- Closes the window through which a technician reaches the plugs inside a robot's elbow. It also brings the lines in.
- Seat: a flat milled pad, 130.6 x 104.6 mm, round a window of 104 x 78 mm. From the middle, M4 threads lie at ±56 / ±43 mm and at 0 / ±45 mm.
- Cables: nine leads come through a split M32 gland, held by a lock nut 36 mm across flats and 5 mm thick on the inside.
- Air: a bulkhead union with an M14 x 1 thread and an 18 mm hexagon, for 6 mm hose.
- The lines flex outside and tug at the cover whenever the elbow bends.
- Coolant mist; IP54, with sealing compound allowed.
- Needed: 300 a year.

A flat pad needs only a flat plate, so this is one laser-cut piece of 6061 with no bends. Afterwards the air union's thread is added in a jig, and the edges that a hand meets are broken by 0.3 mm before painting, which isn't drawn.

I make it 5 mm thick for two reasons. The M14 x 1 union gets five turns of thread without a nut inside, and the plate stays stiff between screws while the lines pull at it. It measures 128 x 102 mm with 12 mm corners, 1.3 mm inside the pad's edge all round.

Six M4 holes match the pad. The two in the middle of the long sides keep the sealing compound pressed there.

The gland's hole is 32.3 mm, 25 mm to one side of the middle, and the union sits 32 mm to the other side and 24 up. Both lie well inside the window, so the lock nut clears its edge, and the two sets of lines don't crowd each other.

The model, in CadQuery:

```python
"""Access cover."""

import cadquery as cq

CLEARANCE = {3: 3.4, 4: 4.5, 5: 5.5, 6: 6.6, 8: 9, 10: 11, 12: 13.5, 16: 18}

AIR_M = 14
ACCESS_COVER = (128, 102, 5)
ACCESS_CORNER = 12
ACCESS_BOLTS = [(56, 43), (-56, 43), (-56, -43), (56, -43), (0, 45), (0, -45)]
ACCESS_BOLT_M = 4
HARNESS_GLAND = (32, 36, 22, 12, 5)  # thread, across, height, thread's length, lock nut
HARNESS_GLAND_AT, AIR_ELBOW = (25, 4), (-32, 24)

cover = (
    cq.Workplane("XY")
    .box(*ACCESS_COVER, centered=(True, True, False))
    .edges("|Z")
    .fillet(ACCESS_CORNER)
    .faces(">Z")
    .workplane(origin=(0, 0, ACCESS_COVER[2]))
    .pushPoints(ACCESS_BOLTS)
    .hole(CLEARANCE[ACCESS_BOLT_M])
    .pushPoints([AIR_ELBOW])
    .hole(AIR_M)
    .pushPoints([HARNESS_GLAND_AT])
    .hole(HARNESS_GLAND[0] + 0.3)
)

result = cover
```
